A 225 g battery lies on a drone's smooth deck under a strap. It must not slide in a hard stop of 10 g, which is 22 N sideways, with the strap pressing it down by at least 60 N. Design what goes between battery and deck.

With the craft's centre as origin and the nose toward -y, there is free deck from y = -41 to 76 and from x = -20 to 20, less where the deck's sides curve in: arcs of 48.3 mm radius about x = ±59, y = ±47.5 leave only x = ±10.7 at the narrowest. The deck has openings: four slots, one in each quarter, within x = 2 to 8.5 and y = 11 to 23.5, either sign; a vent within x = ±9.5 from y = 22.5 to 38; another from y = 39 aft; and one from y = -25 forward. Dust comes up through them. The battery's wrap is soft and must not be cut. Make it for 5,000 craft a year, and let the depot renew it.

To hold 22 N under 60 N of pressure, the surface needs a friction of 22 / 60 = 0.37. Rubber on the battery's wrap should give that; a dusty one should be tried. I cut the pad from self-adhesive sheet with a steel-rule die, so it needs no screws and can be peeled off and renewed.

It is 2 mm thick, which gives the soft pack a cushion. At 25 mm wide and 72.5 mm long it supports the battery's middle and stays clear of the free area's edges. Toward the rear it tapers with the deck, and there only 0.5 mm is left to the deck's edge.

Where the deck is open, the adhesive would have nothing to hold and would gather dust. So the pad has four slots and a vent opening that follow those in the deck, and its front end is notched round the forward vent. The rear end is notched too, along the next vent. The vent opening starts at y = 22.5 and is 19 mm wide, as the deck's vent is, and the rear notch starts at y = 38.5, 0.5 mm ahead of the next vent. With the opening's front edge or the pad's rear edge 1.5 mm farther aft, the pad would hang over these two rear vents by up to 1.5 mm, with bare adhesive beneath. The rubber round the vent opening is 2.8 mm wide at its narrowest, still more than its thickness. All corners have 0.8 mm radius, so that they neither tear nor lift easily.

The part in OpenSCAD (millimetres):

```openscad
// Battery pad.

$fn = 96;

PAD_T = 2;
PAD_PLAN = [[0, -21.5], [9.5, -30], [12.5, -30], [12.5, 32], [10, 42.5], [7, 42.5], [0, 38.5]];
PAD_VENT = [[0, 22.5], [9.5, 29.5], [8, 39], [0, 35.5]];
PAD_WINDOW = [[2, 11], [8.5, 13], [8.5, 23.5], [2, 18]];
PAD_R = 0.8;

// The corners of a whole outline from those of its +x half.
function across(half) = concat(
    half,
    [for (i = [len(half) - 1 : -1 : 0]) if (half[i][0] != 0) [-half[i][0], half[i][1]]]
);

// A polygon with rounded corners.
module outline(points, radius) {
    // inner corners
    offset(r = -radius) offset(delta = radius)
        // outer corners
        offset(r = radius) offset(delta = -radius)
            polygon(points);
}

linear_extrude(height = PAD_T)
    difference() {
        outline(across(PAD_PLAN), PAD_R);
        outline(across(PAD_VENT), PAD_R);
        for (side = [1, -1], end = [1, -1])
            outline([for (p = PAD_WINDOW) [side * p[0], end * p[1]]], PAD_R);
    }
```
